Eight a year are needed of a bracket that carries a magnetic tape sensor low at the end of a steered drive unit and shields it from stones and hose ends. Taking the floor under the steering axis as datum, the sensor is 160 wide, 30 deep and 25 high, reads downward with its underside 25 mm up and its centre 164 mm ahead, and has M4 threads at ±65 mm; the unit's flat floor has its underside at 25 mm and takes two M5 screws 100 mm ahead, at ±20. The unit turns 90 degrees each way while casters sweep to within 209 mm of its axis, nothing may hang lower than 18 mm, and the cart can push the front against an obstacle with 260 N on a wet greenhouse floor.

The sensor reads the tape through whatever lies under it, so magnetic steel is out: it would disturb the field. I use 3 mm 5052-H32 aluminium, which also folds well and stands the damp.

One bend is enough. A flat foot lies under both the unit's floor and the sensor, which puts the sensor's underside at exactly 25 mm. In front it turns up to a wall that reaches 90 mm, well over the sensor's top at 50. The wall's front face is 187 mm ahead, so the bend begins at 180, 1 mm clear of the sensor, which reaches 179. With the wall at 185 the bend would begin at 178, and the sensor's lower front edge would ride 0.13 mm up it.

At 170 mm the guard is 5 mm wider than the sensor on each side. Its front face is 187 mm ahead, so its corners swing at √(85² + 187²) = 205 mm, inside the casters' 209. The foot's underside is at 22 mm, which leaves room for low screw heads.

A push of 260 N at the top edge bends the foot with 17 N m. Through the two M5 holes that is about 73 MPa, safely below yield. The wall's top corners are rounded to 6 mm.

The part in CadQuery (millimetres):

```python
"""Sensor guard."""

import cadquery as cq

BRACKET_T, BRACKET_R = 3, 4
UNIT_Z = 25
GUARD_W, GUARD_Y, GUARD_TOP, GUARD_SCREWS = 170, 187, 90, [(-20, -100), (20, -100)]  # a unit has two guards, one on each side of its axle, so that a tape sensor leads either way
TAPE_Y = -164
TAPE_SCREW = 65
CLEAR = {3: 3.4, 4: 4.5, 5: 5.5, 6: 6.6, 8: 9}


def both(x, ys):
    """Points on the left and the right of the middle."""
    return [(s * x, y) for s in (-1, 1) for y in ys]


def make_sensor_guard():
    t = BRACKET_T
    front = GUARD_SCREWS[0][1] + 15
    section = [
        (front, UNIT_Z - t),
        (-GUARD_Y, UNIT_Z - t),
        (-GUARD_Y, GUARD_TOP),
        (t - GUARD_Y, GUARD_TOP),
        (t - GUARD_Y, UNIT_Z),
        (front, UNIT_Z),
    ]
    return (
        cq.Workplane("YZ")
        .polyline(section)
        .close()
        .extrude(GUARD_W / 2, both=True)
        .edges(cq.selectors.NearestToPointSelector((0, t - GUARD_Y, UNIT_Z)))
        .fillet(BRACKET_R)
        .edges("|X and <Y and <Z")
        .fillet(BRACKET_R + t)
        .edges("|Y and >Z")
        .fillet(6)
        .copyWorkplane(cq.Workplane("XY", origin=(0, 0, UNIT_Z)))
        .pushPoints(GUARD_SCREWS)
        .hole(CLEAR[5], t)
        .pushPoints(both(TAPE_SCREW, [TAPE_Y]))
        .hole(CLEAR[4], t)
    )


result = make_sensor_guard()
```
